A mecanum wheel of 60 mm diameter and 31 mm width has one of these on each face, the second turned over. The two hold eight rollers between them.

Put the origin on the wheel's axis at the plate's outer face, z into the wheel. The first roller's axle passes through (24, 0, 15.5) along (0, -1, 1), and the others follow every 45 degrees. The axle is 2 mm thick. The plate must offer it a flat seat square to it, 15.4 mm from the roller's middle, with room for an M2 nut. Rollers are 29 mm long, 12 mm thick in the middle and 8 mm at the ends.

A drum carries the plate on a 15.8 mm spigot with a flat at x = 7.2. Three M3 screws on a 23 mm circle, the first at (11.5, 0), clamp it. One roller may take 12 N. We need 4,000 a year.

All eight seats can come from one sheet if each ends an arm that is bent 45 degrees into the wheel. The bent tab is then square to its axle, and no wedge washers are needed.

I use 1.2 mm 5052 aluminium, which takes an inside bend radius of 1.2 mm. The arms are 7.5 mm wide at the bend, from x 19 to 26.5 on the first one, and have a saw-tooth outline: each long edge slopes back to the root of the next slot. The slots end in 1 mm radii. Each tab has a 2.1 mm hole and a rounded tip of 2.5 mm radius, which leaves the M2 nut a seat.

The 16 mm bore has a flat at 7.3 mm, so the plate goes on the drum in one of the three screw positions only. There the tabs of both plates line up. At 4,000 a year it is stamped, then tumbled.

CAD program (build123d, mm):

```python
"""Left wheel plate. The outer face lies on z = 0, and the tabs rise toward the rollers."""

import math
from build123d import *

WHEEL_D, WHEEL_W = 60, 31
ROLLERS, ROLLER_ANGLE = 8, 45
ROLLER_D = 12
ROLLER_L = 29
ROLLER_ORBIT = (WHEEL_D - ROLLER_D) / 2
FLANGE_T = 0.6
CORE_L = ROLLER_L + 2 * FLANGE_T
ROLLER_PLAY = 0.6
TAB_SPAN = CORE_L + ROLLER_PLAY
PLATE_T, PLATE_BEND_R, PLATE_BORE = 1.2, 1.2, 16
BORE_FLAT = 7.3  # from the axis: a plate seats on the drum in one of the three bolt positions only
TAB_TIP_R, TAB_HOLE = 2.5, 2.1
SLOT_X, SLOT_Y, SLOT_R, SLOT_LEAN, ARM_CORNER = 18, 4.4, 1, 5, 3
BOLT_CIRCLE, BOLTS, BOLT_HOLE = 23, 3, 3.2
ARM_OUT = ROLLER_ORBIT + TAB_TIP_R
ARM_IN = SLOT_X + SLOT_R
_SIN, _COS = math.sin(math.radians(ROLLER_ANGLE)), math.cos(math.radians(ROLLER_ANGLE))
_RISE = WHEEL_W / 2 - PLATE_T - PLATE_BEND_R
BEND_Y = (TAB_SPAN / 2 - PLATE_BEND_R - _RISE * _COS) / _SIN  # where an arm begins to bend
TAB_REACH = _RISE * _SIN - BEND_Y * _COS  # from the end of the bend to the hole
UP = (Align.CENTER, Align.CENTER, Align.MIN)


def polar(radius, angle):
    return radius * math.cos(math.radians(angle)), radius * math.sin(math.radians(angle))


def turned(x, y, angle):
    c, s = polar(1, angle)
    return x * c - y * s, x * s + y * c


def rod(d, z0, z1, at=((0, 0),), mode=Mode.ADD):
    """Adds or cuts a round bar from z0 to z1 at each place, in the piece that is being built."""
    with Locations(*[(x, y, min(z0, z1)) for x, y in at]):
        Cylinder(d / 2, abs(z1 - z0), align=UP, mode=mode)


def rounded(corners, plane=Plane.XY):
    """An outline from its corners (x, y) or (x, y, radius)."""
    with BuildSketch(plane) as outline:
        with BuildLine():
            Polyline(*[c[:2] for c in corners], close=True)
        make_face()
        for x, y, radius in (c for c in corners if len(c) > 2):
            fillet(outline.vertices().sort_by_distance((x, y, 0))[0], radius)
    return outline.sketch


ARM_STEP = 360 / ROLLERS
TAB_LEAN = math.atan2(ROLLER_ORBIT - ARM_IN, TAB_REACH) - math.asin(TAB_TIP_R / math.hypot(ROLLER_ORBIT - ARM_IN, TAB_REACH))
TAB_OUTLINE = [(ARM_OUT, 0), (ARM_OUT, (ARM_OUT - ARM_IN) / math.tan(TAB_LEAN), TAB_TIP_R), (ARM_IN, 0)]
SLOT_BACK = (SLOT_X - polar(SLOT_R, SLOT_LEAN)[0], SLOT_Y - polar(SLOT_R, SLOT_LEAN)[1])  # where the next arm's long edge begins
ARM_ROOT = turned(*SLOT_BACK, -ARM_STEP)
SHOULDER = (ARM_OUT, ARM_ROOT[1] + (ARM_OUT - ARM_ROOT[0]) * math.tan(math.radians(90 + SLOT_LEAN - ARM_STEP)))
BOLT_HOLES = [polar(BOLT_CIRCLE / 2, k * 360 / BOLTS) for k in range(BOLTS)]

bend_axis = Axis((0, BEND_Y, PLATE_T + PLATE_BEND_R), (1, 0, 0))
tab_plane = Plane(Pos(bend_axis.position) * Rot(ROLLER_ANGLE, 0, 0) * Pos(0, 0, -PLATE_T - PLATE_BEND_R))
with BuildPart() as arm:
    with BuildSketch() as outline:
        with BuildLine():
            Polyline(SLOT_BACK, (0, 0), ARM_ROOT, SHOULDER, (ARM_OUT, BEND_Y), (ARM_IN, BEND_Y), (ARM_IN, SLOT_Y))
            ThreePointArc((ARM_IN, SLOT_Y), (SLOT_X, SLOT_Y - SLOT_R), SLOT_BACK)
        make_face()
        fillet(outline.vertices().sort_by_distance((*SHOULDER, 0))[0], ARM_CORNER)
    extrude(amount=PLATE_T, dir=(0, 0, 1))
    revolve(arm.faces().filter_by(Axis.Y).sort_by(Axis.Y)[-1], bend_axis, ROLLER_ANGLE)
    extrude(rounded(TAB_OUTLINE, tab_plane), PLATE_T, dir=tab_plane.z_dir)
    with Locations(tab_plane.offset(PLATE_T) * Pos(ROLLER_ORBIT, TAB_REACH)):
        Hole(TAB_HOLE / 2, PLATE_T)
with BuildPart() as plate:
    with PolarLocations(0, ROLLERS):
        add(arm.part)
    with BuildSketch():
        Circle(PLATE_BORE / 2)
        split(bisect_by=Plane.YZ.offset(BORE_FLAT), keep=Keep.BOTTOM)
    extrude(amount=PLATE_T, mode=Mode.SUBTRACT)
    rod(BOLT_HOLE, 0, PLATE_T, BOLT_HOLES, Mode.SUBTRACT)

result = plate.part
```
